A folding chair's arm stands on this rail, which lies on the seat's edge in use and swings outward for storage. The datum is the middle of its underside, with y forward.

At y −145 a back post comes down with a tenon 22 mm across the rail, 34 mm along it and 26.5 mm long. At y 161 stands a 22 mm round front post, leaning 2° outward. Two hinge leaves lie on the outer face, centred at y ±72. Each has three 4 × 25 mm screws at 25 mm pitch, 13 mm above the underside. The back post brings 150 N rearward and 260 N inward, acting 267 mm above the rail. The front post may bring 400 N straight down. The seat rail below is 416 mm long. Yearly need: 20,000 of this hand.

The back post's joint sets the section. A width of 41 mm leaves 9.5 mm of oak on each side of the 22 mm mortise, and a height of 27 mm takes the whole 26.5 mm tenon. The mortise goes right through, with its corners relieved by a 6 mm cutter so that a square tenon seats. A countersunk pilot from the outer face crosses it, for a 4 × 35 mm screw that pins the tenon.

The front post stands on the floor of a blind socket 20 mm deep, so 400 N presses on its end grain at 400 / 377 = 1.1 MPa and doesn't hang on glue. The hinge pilots are 25 mm deep and lie between the two post joints, clear of both. The rail is a plain moulded section with 3 mm corners, sawn to 416 mm to match the seat rail, then routed and drilled.

CAD program (CadQuery, mm):

```python
"""Right base rail."""

from math import cos, radians, sin
import cadquery as cq

PIVOT_Z = 300
SLOPE = 47
RAIL_MID = 11
CUTTER_R = 3
FIT = 0.1  # glue line
ROD_D = 22
RAIL_L = 416
RAIL_W = 32
RAIL_TOP = 608
CLOTH = 0.8
TAPE = 0.3
PINCH = 0.1  # the seat is squeezed under the base rails
SEAT_W, BASE_W, BASE_H, BASE_R = 508, 41, 27, 3
POST_Y = -145
POST_TENON_W = 34
POST_TENON_T = 22
FRONT_Y, FRONT_LEAN = 161, 2
FRONT_SOCKET = 20  # the front post stands on the floor of this socket, and the armrest on its level top
HINGE_Y = 72
HINGE_K = 8
HINGE_SHORT, HINGE_PITCH = (24, 16), 25  # the leaf: width, line of screws
SCREW_D = 4
SCREW_L = 25
PILOT_D = 3
TIE_L = 35  # a screw across the base rail pins the back post's tenon


def sind(a):
    return sin(radians(a))


def cosd(a):
    return cos(radians(a))


SEAT_Z = RAIL_TOP + 2 * (CLOTH + TAPE)
BASE_Z = SEAT_Z + TAPE - PINCH
PIN_X = SEAT_W / 2 + BASE_W + HINGE_K / 2  # the hinge pin stands half a knuckle off both rails
PIN_Z = PIVOT_Z + (PIN_X * sind(SLOPE) + RAIL_MID - RAIL_W / 2 - HINGE_K / 2) / cosd(SLOPE)


def hinge_screws():
    """Where the screws of the moving leaves enter the wood, as (y, z) on the base rail's outer face."""
    z = PIN_Z + HINGE_SHORT[1] - BASE_Z
    return [(y + dy, z) for y in (-HINGE_Y, HINGE_Y) for dy in (-HINGE_PITCH, 0, HINGE_PITCH)]


def mortise_corners(x, y):
    """Centres of the cutter where it clears the corners for a square tenon."""
    back = CUTTER_R * cosd(45) - FIT
    return [(i * (x / 2 - back), j * (y / 2 - back)) for i, j in ((1, -1), (1, 1), (-1, 1), (-1, -1))]


mortise = (
    cq.Workplane("XY", origin=(0, POST_Y, 0))
    .rect(POST_TENON_T, POST_TENON_W)
    .extrude(BASE_H)
    .pushPoints(mortise_corners(POST_TENON_T, POST_TENON_W))
    .circle(CUTTER_R)
    .extrude(BASE_H)
)

front_socket = (
    cq.Workplane("XY", origin=(0, FRONT_Y, BASE_H))
    .transformed(rotate=(0, FRONT_LEAN, 0))
    .workplane(offset=-FRONT_SOCKET)
    .circle(ROD_D / 2)
    .extrude(FRONT_SOCKET + 5)
)

outer_face = cq.Workplane("YZ", origin=(BASE_W / 2, 0, 0))

rail = (
    cq.Workplane("XZ")
    .center(0, BASE_H / 2)
    .rect(BASE_W, BASE_H)
    .extrude(RAIL_L / 2, both=True)
    .edges("|Y")
    .fillet(BASE_R)
    .cut(mortise)
    .cut(front_socket)
    .copyWorkplane(outer_face)
    .pushPoints([(POST_Y, BASE_H / 2)])
    .cskHole(PILOT_D, 2 * SCREW_D, 90, depth=TIE_L)
    .copyWorkplane(outer_face)
    .pushPoints(hinge_screws())
    .hole(PILOT_D, depth=SCREW_L)
)

result = rail
```
